Chips and dust must not fall between the two jaws of a small gripper, and this cover closes the gap. The datum is the centre of the body's flat top, which reaches y = ±7.5 mm; a channel 10.2 mm wide runs through it along X. The jaws slide in the channel, 10 mm wide and at least 0.3 mm below the top, and their upright posts come in to x = ±3.5. When the jaws are open, their inner ends stand at x = ±3.2. Two 2 mm pins run along X at y = ±5.3, z = −1.9; they are pushed in endways after the cover is in place. Round each pin the body has a pocket 3.4 mm wide, out to y = ±7 and down to z = −3.6, with upright corners of 0.5 mm radius. There is no load beyond handling. It should need no fasteners of its own; 3,000 a year.

The pins go in last, so they can lock the cover: two legs hang into the pockets, and the pins pass through hooks at their ends. No screw or adhesive is needed. PA6 is tough enough for such thin hooks, and moulding forms plate and hooks in one shot, with one slide between the legs.

The plate is 6.6 mm long, which leaves 0.2 mm to each post when the jaws are shut, and laps each jaw by 0.1 mm when they are open. But the legs have 0.1 mm of play each way along X in their pockets, which can use up the whole lap at one end and let dust in. Legs 3.3 mm wide and a plate 6.7 mm long must replace these: the play is then 0.05 mm each way, and at least 0.1 mm is left both of the lap and to each post. At 14.1 mm wide it just covers the pockets. It is 0.7 mm thick, with rounded outer edges.

Each leg is 3.2 mm wide and 3.55 mm long, just short of the pocket's floor. The hook is bored 0.03 mm larger in radius than the pin. It reaches 0.15 mm past the pin's middle, which holds the cover down, and stops 0.15 mm from the jaw's side. Outside the pin the leg is 0.6 mm thick, and the pocket's wall behind it keeps it from springing off.

The model, in CadQuery:

```python
"""Centre cover. The plate's underside lies on z = 0."""

import cadquery as cq

HEAD_H = 13
CHANNEL_W = 10.2
GUIDE_Y, GUIDE_Z = 5.3, 11.1  # the guide rods are the two pins; GUIDE_Z and HEAD_H count from the body's underside
GUIDE_D = 2
CLIP_POCKET_W = 3.4
COVER_L, COVER_W, COVER_T = 6.6, 14.1, 0.7
COVER_R, COVER_EDGE_R = 1.8, 0.3
LEG_W, LEG_T, LEG_H, LEG_EDGE_R = CLIP_POCKET_W - 0.2, 0.6, 3.55, 0.4
HOOK_R = GUIDE_D / 2 + 0.03
HOOK_Y = CHANNEL_W / 2 + 0.05  # the hook reaches under the rod, past its middle, and stays clear of the jaws
LEG_Y = GUIDE_Y + HOOK_R

rod = (
    cq.Workplane("YZ")
    .moveTo(GUIDE_Y, GUIDE_Z - HEAD_H)
    .circle(HOOK_R)
    .extrude(LEG_W, both=True)
)
leg = (
    cq.Workplane("YZ")
    .moveTo(HOOK_Y, -LEG_H)
    .rect(LEG_Y + LEG_T - HOOK_Y, LEG_H, centered=False)
    .extrude(LEG_W / 2, both=True)
    .cut(rod)
    .edges("|Z and >Y")
    .fillet(LEG_EDGE_R)
)

cover = (
    cq.Workplane("XY")
    .rect(COVER_L, COVER_W)
    .extrude(COVER_T)
    .edges("|Z")
    .fillet(COVER_R)
    .faces(">Z")
    .edges()
    .fillet(COVER_EDGE_R)
)
# Hooks that the guide rods are pushed through
cover = cover.union(leg).union(leg.rotate((0, 0, 0), (0, 0, 1), 180))

result = cover
```
